In the nose of a robot's base, a computer and a power board need a level above the wheel driver. Design the part that carries them.

Positions are from the axis of a scanner's post, which passes through this level; y is forward, x to the robot's left.

- Four posts with M4 threads in their tops stand at x ±110, y 92 and -30.
- The post is 24 mm across here, with a 40 mm flange higher up. The part should lift out while the post stands, once the scanner is off.
- Computer: 650 g, two feet with 4.5 mm holes at x 38 and 146, y 32.
- Power board: holes for M3 in a rectangle of 100 × 80 mm centred on x -92, y 32.
- Total load about 10 N, indoors, on a slowly moving base.
- Room: x ±170, y from -46 to 110.
- 50 needed each year.

A load of 10 N on four posts needs only a flat sheet. I choose 2 mm aluminium 5052, laser-cut with all its holes in one go. It needs no bends and no coating indoors.

Stiffness is ample. With the whole load in the middle of the 220 mm between posts, a strip 96 mm wide, which is what the hole for the scanner's post leaves there, sags 10 × 220³ / (48 × 69,000 × 64) = 0.50 mm.

The sheet is 330 × 140 mm with 20 mm corners, which holds both units side by side. The hole for the scanner's post is 44 mm, so the 40 mm flange passes and the loaded shelf lifts straight off.

Holes for posts and computer are 4.5 mm, those for the board 3.4 mm. All are plain clearance holes, so nothing has to be tapped in thin sheet.

The part in FreeCAD (millimetres):

```python
"""Shelf. Here y runs toward the robot's back, and the axis of the scanner's post is at x 0, y -254; the underside is z = 0."""

import math
import FreeCAD as App
import Part
from FreeCAD import Vector


def polar(radius, degrees):
    return radius * math.cos(math.radians(degrees)), radius * math.sin(math.radians(degrees))


def drill(d, depth, points):
    """Holes that go down from the points."""
    return [Part.makeCylinder(d / 2, depth, Vector(*p), Vector(0, 0, -1)) for p in points]


LIDAR_Y = -254
SHELF = (330, 140)
SHELF_Y = -286
SHELF_T = 2
SHELF_POSTS = [(x, SHELF_Y + y) for x in (-110, 110) for y in (-60, 62)]
POWER_AT = (-92, SHELF_Y)
POWER_HOLES = tuple((x, y) for x in (-50, 50) for y in (-40, 40))
BOXES = {"Platform computer": ((96, 96, 42), (92, SHELF_Y), 0)}
BOX_FOOT = 6


def box_feet(name):
    (length, _, _), (x, y), turn = BOXES[name]
    return [(x + u, y + v) for u, v in (polar(side * (length / 2 + BOX_FOOT), turn) for side in (1, -1))]


def make_shelf():
    length, width = SHELF
    shelf = Part.makeBox(length, width, SHELF_T, Vector(-length / 2, SHELF_Y - width / 2, 0))
    corners = [e for e in shelf.Edges if e.BoundBox.ZLength > SHELF_T / 2]
    shelf = shelf.makeFillet(20, corners)
    cuts = [Part.makeCylinder(22, SHELF_T, Vector(0, LIDAR_Y, 0))]
    cuts += drill(4.5, SHELF_T, [(x, y, SHELF_T) for x, y in SHELF_POSTS + box_feet("Platform computer")])
    cuts += drill(3.4, SHELF_T, [(POWER_AT[0] + x, POWER_AT[1] + y, SHELF_T) for x, y in POWER_HOLES])
    return shelf.cut(cuts)


result = make_shelf()
Part.show(result)
```
